- Joins a pipette's off-centre ejector rod to the sleeve round its shaft; moves 6 mm down and back.
- Heights are from the handle's foot, sideways distances from the pipette's axis.
- Handle: a socket, 23.4 mm at its mouth and 23.25 mm at its floor, +7, rounded R1 there. No gap may open at the mouth during the stroke.
- Rod: steel, 2.5 mm, knurled, 8.9 mm off the axis, lower end at −15. It is joined for good and brings 20 N downward; the tip resists on the axis.
- Ejector sleeve: M19 × 1 external thread, 5.5 mm long, shoulder at −23 and 22 mm across. Users unscrew it by hand.
- Shaft: runs through the middle. Its 13 mm flange must pass downward when the shaft is taken out, while this part stays on the rod.
- Wiped with ethanol; steam at 121 °C.
- Volume: 50,000 a year.

The part is a round PP shell that hides a one-sided joint. PP bears steam and ethanol, and moulding gives thread, web and boss together.

**Length.** It reaches from −23 to +6.4. After the 6 mm stroke its rim is still 0.4 mm inside the handle, so no gap opens. At rest the 0.6 mm above the rim leaves room for the gate's stub.

**Web.** A 1.5 mm web above the thread carries the rod's end: 20 N on its 2.1 mm flat is 5.8 MPa. The opening in it is 13.1 mm, just enough for the shaft's flange.

**Boss.** The rod's offset makes 20 × 8.9 = 178 N·mm. A socket 12 mm deep takes this as two forces of about 22 N, 8 mm apart. Its 2.42 mm bore grips the knurl.

**Outside.** 22.6 mm at the top, with some 0.5 mm of play in the handle's rounded corner, it tapers to 22.0 mm and meets the sleeve flush. The wall above the web is 1.8 mm.

CAD program (OpenSCAD, mm):

```openscad
// Collar. The pusher's boss stands on a web above the thread. The shaft's flange passes both, so the shaft unscrews for service.
// z = 0 is the collar's lower rim, at -23 from the handle's foot; z points up.

$fn = 96;
eps = 0.01;

DRAFT = 0.6;
GATE_ROOM = 0.6;
TIGHT = 0.08;
FLOOR_H = 9;
FLOOR_T = 2;
SHAFT_FLANGE_D = 13;
COLLAR_H = -23;
COLLAR_TOP = FLOOR_H - FLOOR_T - GATE_ROOM;
COLLAR_D = 22.6;
SLEEVE_THREAD = 19;
SPIGOT_L = 5.5;
PUSHER_AT = [-6.6, -5.9];
PUSHER_D = 2.5;
PUSHER_H = -15;
PUSHER_BED = 12;
EYE_D = 4.4;

length = COLLAR_TOP - COLLAR_H;
web = SPIGOT_L + 1;
floor = PUSHER_H - COLLAR_H;

// Round boss or hole, d across at the start and narrowing toward the end.
// open lengthens it backward from the start, along the same slope.
module post(d, start, end, taper = DRAFT, open = 0) {
    back = start - sign(end - start) * open;
    r_back = d / 2 + open * tan(taper);
    r_end = d / 2 - abs(end - start) * tan(taper);
    rotate_extrude()
        polygon([[0, back], [r_back, back], [r_end, end], [0, end]]);
}

difference() {
    union() {
        difference() {
            post(COLLAR_D, length, 0);
            post(SLEEVE_THREAD, 0, web, taper = 0, open = eps);
            post(SLEEVE_THREAD, length, floor, open = eps);
        }
        // the boss is sunk into the web by eps
        translate(PUSHER_AT)
            post(EYE_D - 0.2, floor + PUSHER_BED, floor - eps, taper = -DRAFT);
    }
    post(SHAFT_FLANGE_D + 0.6, length, web - eps, open = eps);
    translate(PUSHER_AT) {
        post(PUSHER_D - TIGHT, floor, floor + PUSHER_BED + eps, taper = 0);
        post(PUSHER_D + 0.6, length, floor + PUSHER_BED, open = eps);
    }
}
```
